We need the ground runner for one side of a drone's landing gear; each craft has two, so 40,000 a year.

Measure from the runner's middle. The front and rear legs would meet its axis at x = ±344. Corner brackets join them: each grips a 20 mm round over x = 285 to 315 on either end, and an M4 bolt passes through at x = ±300, square to the plane of leg and runner. Rubber sleeves of 20 mm bore and 30 mm length are bonded on just inside the brackets, and only these touch the ground.

In the worst landing each sleeve takes about 1,600 N. We estimate 40 N·m of bending in the runner. It also ties the feet together as the legs splay. It stands in mud and fertiliser.

Brackets and rubber sleeves both want a plain 20 mm round, so this is straight tube, sawn to 630 mm. It ends at x = ±315, where the brackets' grip ends.

With a 1.5 mm wall the section modulus is 375 mm³, and 40 N·m gives 107 MPa. 6061-T6 yields near 276, so the skid needs no stronger alloy. As a tie it has 87 mm² of section, ample for the splay of the legs.

Each end has one 4.2 mm cross hole for the bracket's M4 bolt, 15 mm from the end. The holes lie inside the grip, where the bracket supports the tube, and not in the free span. Both are drilled in one jig so that the two brackets stand in one plane. Black anodising protects it from fertiliser.

The part in CadQuery (millimetres):

```python
"""Skid."""

import cadquery as cq

LEG_D, LEG_WALL = 20, 1.5
LEG_FOOT = cq.Vector(344, 256, 13.5)
FOOT_START = 29
FOOT_SEAT = 30
SKID_HALF = LEG_FOOT.x - FOOT_START

holes = (
    cq.Workplane("XY")
    .pushPoints([(s * (SKID_HALF - FOOT_SEAT / 2), 0) for s in (1, -1)])
    .circle(4.2 / 2)
    .extrude(LEG_D / 2 + 1, both=True)
)

result = (
    cq.Workplane("YZ")
    .circle(LEG_D / 2)
    .circle(LEG_D / 2 - LEG_WALL)
    .extrude(SKID_HALF, both=True)
    .cut(holes)
)
```
